The cap closes a robot's round column under the turning neck and carries the emergency stop button. Datum: the neck's axis and the column shell's top edge, z up, y rearward.

At its sides the shell is 206 mm across outside and 200 inside; its front and rear panels stand 1.2 mm further out. A metal plate of 95 mm radius has its top at z −3.2, with 4.5 mm holes at (±67.4, 56.6). A 28 mm shaft with a 37 mm flange rises through the cap, which is fitted over it. The neck's foot, 82 mm across, turns with its rim at z 47; dust must stay out. Above z 74 the head sweeps.

The button has a 16 mm barrel, a 19 mm nut, 19.5 mm depth behind its seat and a 30 mm knob. A hand from behind must find it. Beneath, a pulley of 11.5 mm radius at y 64.7 reaches z 16.5.

It is part of the battery's fire enclosure. Painted, indoors, 1,500 a year.

A round, hollow lid with posts and a boss is a moulding. ABS V0 meets the fire duty, in a wall of about 3 mm.

A dozen upright ribs on a 99.7 mm radius drop 5 mm into the column and centre the cap with 0.3 mm to spare. A closed spigot would make one solid ring with the rim, about 6 mm thick, twice the wall, which would sink and show through the paint. So the 3 mm wall runs down to the edge, and the ribs are 1.3 mm thick at the tip and at most 1.6 mm at the root, about half the wall. They are 3 mm deep, and clear the metal plate by 1.7 mm. Between them the 0.3 mm seam under the edge lies open; a fire enclosure may have slits up to 1 mm wide. Four posts stand on the plate; the rear two take thread-forming screws from below, so none shows. The centre hole is 42 mm and passes the 37 mm flange. A rib round it rises 4 mm under the neck's foot and keeps dust out.

The button sits on a boss on the rear slope, 90 mm behind the axis, facing backward and 25° up. There the knob stays about 24 mm below the head's sweep, and the terminals clear the pulley by about 2 mm. The boss is hollow with a 3 mm wall, which leaves room for the nut. Its 16.27 mm hole points across the mould's opening direction, so it is drilled afterwards.

CAD program (build123d, mm):

```python
"""Shoulder cap. Heights count from the floor: the column shell's top edge, the brief's datum, lies at z 988."""

from math import cos, radians, sin, tan
from build123d import *

THICK_PLATE = 4.76
WALL = 3
DRAFT = 1
PILOT = 2.8
BOSS_D = 7
RIB_T = 1.3
RIB_DRAFT = 0.5
SIDES = (1, -1)
UP = (0, 0, 1)
DOWN = (0, 0, -1)


def bearing(radius, angle):
    """A place in plan, so many degrees from the front toward the left side."""
    return radius * sin(radians(angle)), -radius * cos(radians(angle))


def polar(radius, angle):
    return radius * cos(radians(angle)), radius * sin(radians(angle))


COLUMN_R = 103
COLUMN_TOP = 988
SEAM = 0.3
CAP_R, CAP_TOP_R, CAP_TOP, CAP_HOLE_R, CAP_RING_R = 104, 79, 1034, 21, 45
STOP_BUTTON_Y = 90
STOP_BUTTON_Z = 1021
STOP_BUTTON_TILT = 25
STOP_BUTTON_HOLE = 16.27
STOP_BOSS, STOP_BOSS_Y, STOP_BOSS_TOP = (32, 40, 36), 77, CAP_TOP - 0.5
CAP_SCREWS, CAP_FEET = ([bearing(88, s * a) for s in SIDES] for a in (130, 50))
TOP_PLATE_Z = 980
TOP_PLATE_TOP = TOP_PLATE_Z + THICK_PLATE


def pin(point, way, d, length, draft=DRAFT):
    """A drafted round that is d across at its tip and widens that way."""
    return Solid.make_cone(d / 2, d / 2 + length * tan(radians(draft)), length, Plane(origin=point, z_dir=way))


def rounded_outline(points, inset=0):
    """A face through (u, v, corner radius)."""
    with BuildSketch() as outline:
        Polygon(*[p[:2] for p in points], align=None)
        for u, v, radius in points:
            if radius:
                fillet(outline.vertices().sort_by_distance((u, v, 0))[0], radius)
        if inset:
            offset(amount=-inset)
    face = outline.face()
    return face if face.normal_at().Z > 0 else -face


def cap_outside():
    return [(CAP_R, COLUMN_TOP + SEAM, 0), (CAP_R - 0.2, COLUMN_TOP + 4, 4), (CAP_TOP_R, CAP_TOP, 5)]


def cap_inside():
    return [(CAP_TOP_R - 1.8, CAP_TOP - WALL, 2), (CAP_R - WALL - 0.2, COLUMN_TOP + 3, 0), (CAP_R - WALL, COLUMN_TOP + SEAM, 0)]


def spigot_ribs():
    """Upright ribs that centre the cap in the column, and thicken by their draft; eight of them meet the side shells."""
    spigot, middle = COLUMN_R - WALL - SEAM, CAP_R - WALL / 2  # they end in the middle of the cap's wall
    with BuildPart() as ring:
        with BuildSketch(Plane.XZ):
            add(rounded_outline([(spigot - 3, COLUMN_TOP - 5, 0), (spigot - 0.1, COLUMN_TOP - 5, 0), (spigot, COLUMN_TOP + 0.5, 0), (middle, COLUMN_TOP + 0.5, 0),
                                 (middle, COLUMN_TOP + 3, 0), (spigot - 3.2, COLUMN_TOP + 13, 0)]))
        revolve(axis=Axis.Z)
    with BuildPart() as part:
        with BuildSketch(Plane.XY.offset(COLUMN_TOP - 5)):
            with PolarLocations(spigot, 12, 15):
                Rectangle(12, RIB_T)
        extrude(amount=20, taper=-RIB_DRAFT)
    return part.part & ring.part


def stop_seat():
    """The flat that the stop button is clamped to; its z looks backward and up."""
    return Plane(origin=(0, STOP_BUTTON_Y, STOP_BUTTON_Z), x_dir=(1, 0, 0), z_dir=(0, *polar(1, STOP_BUTTON_TILT)))


def stop_boss(inset):
    """The boss that carries that flat, or with an inset the room for the button's nut."""
    with BuildPart() as part:
        with BuildSketch(Plane.XY.offset(STOP_BOSS_TOP - inset)):
            with Locations((0, STOP_BOSS_Y)):
                RectangleRounded(STOP_BOSS[0] - 2 * inset, STOP_BOSS[1] - 2 * inset, 6 - inset)
        extrude(amount=-STOP_BOSS[2], taper=-2 * DRAFT)
        split(bisect_by=stop_seat().offset(-inset), keep=Keep.BOTTOM)
    return part.part


def cap_moulding():
    ring = [(CAP_RING_R + 2.5, CAP_TOP, 0), (CAP_RING_R + 1, CAP_TOP + 0.8, 0), (CAP_RING_R - 1, CAP_TOP + 0.8, 0), (CAP_RING_R - 2.5, CAP_TOP, 0)]
    dust_rib = [(CAP_HOLE_R + 2.2, CAP_TOP, 0), (CAP_HOLE_R + 2, CAP_TOP + 4, 0), (CAP_HOLE_R + 0.2, CAP_TOP + 4, 0), (CAP_HOLE_R, CAP_TOP - WALL, 0)]
    with BuildPart() as part:
        with BuildSketch(Plane.XZ):
            add(rounded_outline(cap_outside() + ring + dust_rib + cap_inside()))
        revolve(axis=Axis.Z)
        add(spigot_ribs())
        under_slope = Solid.make_cone(CAP_R - 1.8, CAP_TOP_R - 1.8, CAP_TOP - COLUMN_TOP - 4, Plane.XY.offset(COLUMN_TOP + 4)) + Solid.make_cylinder(CAP_R - 1.8, 20, Plane.XY.offset(COLUMN_TOP - 16))
        for x, y in CAP_SCREWS + CAP_FEET:
            add(pin((x, y, TOP_PLATE_TOP), UP, BOSS_D, 40, 0.6) & under_slope)
            add(pin((x, y, TOP_PLATE_TOP + 29), DOWN, PILOT - 0.3, 30, 0.5), mode=Mode.SUBTRACT)
        add(stop_boss(0) - under_slope)
        add(stop_boss(WALL), mode=Mode.SUBTRACT)
    return part.part


with BuildPart() as part:
    add(cap_moulding())
    with Locations(stop_seat()):
        Hole(STOP_BUTTON_HOLE / 2, WALL)

result = part.part
```
